- Job: passes 0.8 N·m from a servo's second wheel to its third, at 3.6 : 1.
- Datum: the pinion's lower end, z 0.
- It drives a wheel of 36 teeth, module 0.6, 20°, profile shift −0.4, axis 13.8 mm away, z 3.5 to 6.8.
- It carries the second wheel, whose soft steel hub, 14.5 mm across, occupies z 0 to 2.5 and must run true.
- It turns on a fixed, ground steel pin of 2.98 mm. Bush faces at z −0.1 and z 7.1 limit it endways.
- Grease, 40 °C, shock loads from steering.
- 30,000 a year.

Ten teeth follow from the ratio. A shift of +0.4 keeps undercut small and the root at 4.98 mm, which leaves nearly 1 mm of steel round the bore.

Tooth load is 800 / 3 = 267 N, so the piece is stainless 420, turned, hobbed, hardened and ground. The hob runs through the full 6.9 mm, which a one-piece gear with a 14.5 mm hub beside the teeth would not allow.

Over the lower 2.5 mm the teeth are turned down to 5.9 mm. Their broad lands centre the hub, and their flanks turn it. The teeth above start at z 2.5 and cover the whole driven wheel.

The bore is 3.02 mm, because the pressed hub closes it by about 0.02 mm; it then still runs on the 2.98 mm pin. The length leaves 0.3 mm of end play between the bushes.

CAD program (CadQuery, mm):

```python
"""Second pinion."""

from math import acos, cos, pi, radians, sin, tan
import cadquery as cq


class Gear:
    def __init__(self, module, teeth, shift, backlash):
        self.module, self.teeth, self.shift, self.backlash = module, teeth, shift, backlash

    pitch_d = property(lambda g: g.module * g.teeth)
    tip_d = property(lambda g: g.pitch_d + 2 * g.module * (1 + g.shift))
    root_d = property(lambda g: g.tip_d - 4.5 * g.module)


PRESSURE_ANGLE, SHIFT = 20, 0.4
PINION = [Gear(m, small, SHIFT, play / 2)
          for m, small, play in ((0.3, 12, 0.06), (0.4, 13, 0.05), (0.6, 10, 0.04), (0.8, 10, 0.04))]  # 0: the motor's pinion ... 3: the pinion of gear 3
FACE = (1.5, 2, 3.3, 5.8)  # the wheels' widths
Z_WHEEL = (31.9, 33.9, 42.3, 36)  # and their undersides
FLOAT, GAP = 0.1, 0.4  # a gear has three times FLOAT of end play; room between moving faces
STUB_PROUD = 0.2  # gear 3 bears on the end of its stub, so that its wheel's teeth pass clear under the bush of gear 2
Z_GEAR_TOP = Z_WHEEL[2] + FACE[2] + STUB_PROUD
Z_PINION = (30.8, Z_WHEEL[0], 38.8, Z_WHEEL[3] + GAP)
PINION_L = (3, Z_PINION[3] - FLOAT - Z_PINION[1], Z_GEAR_TOP - FLOAT - Z_PINION[2], Z_GEAR_TOP - Z_PINION[3])
CUP_ROOF = 2.5
STUB_D = {1: 5.1, 2: 5.9, 3: 8.6}  # each pinion's teeth are turned down to broad lands, which centre the wheel that is pressed on
STUB_L = {1: FACE[0], 2: CUP_ROOF, 3: FACE[2] + STUB_PROUD}
STUB_TIGHT = 0.08
BORE_D = 3
PINION_BORE = {1: BORE_D + STUB_TIGHT / 4, 2: BORE_D + STUB_TIGHT / 4, 3: BORE_D}  # the pressed wheel closes a running bore by this much


def teeth(gear):
    """Involute spur teeth of a pinion, with a tooth on +x."""
    angle = radians(PRESSURE_ANGLE)
    base, root, tip = gear.pitch_d / 2 * cos(angle), gear.root_d / 2, gear.tip_d / 2
    thickness = gear.module * (pi / 2 + 2 * gear.shift * tan(angle)) - gear.backlash
    involute = lambda a: tan(a) - a
    half = lambda r: thickness / gear.pitch_d + involute(angle) - involute(acos(min(base / r, 1)))
    polar = lambda r, a: (r * cos(a), r * sin(a))
    knee, foot = root + gear.module / 4, pi / gear.teeth - gear.module / 5 / root
    radii = [base + (tip - base) * (k / 4) ** 1.5 for k in range(5)]

    outline = cq.Workplane("XY").moveTo(*polar(root, -foot))
    for i in range(gear.teeth):
        middle = 2 * pi * i / gear.teeth
        rising = [polar(r, middle - half(r)) for r in radii]
        falling = [polar(r, middle + half(r)) for r in reversed(radii)]
        outline = (
            outline
            .radiusArc(polar(knee, middle - half(knee)), gear.module / 2)
            .lineTo(*rising[0])
            .spline(rising[1:], includeCurrent=True)
            .threePointArc(polar(tip, middle), falling[0])
            .spline(falling[1:], includeCurrent=True)
            .lineTo(*polar(knee, middle + half(knee)))
            .radiusArc(polar(root, middle + foot), gear.module / 2)
            .threePointArc(
                polar(root, middle + pi / gear.teeth),
                polar(root, middle + 2 * pi / gear.teeth - foot),
            )
        )
    return outline.close()


n = 2
stub_up = False

z = PINION_L[n] - STUB_L[n] if stub_up else 0
turning = (
    cq.Workplane("XY", origin=(0, 0, z))
    .circle(PINION[n].tip_d)
    .circle(STUB_D[n] / 2)
    .extrude(STUB_L[n])
)
bore = cq.Workplane("XY").circle(PINION_BORE[n] / 2).extrude(PINION_L[n])

result = teeth(PINION[n]).extrude(PINION_L[n]).cut(turning).cut(bore)
```
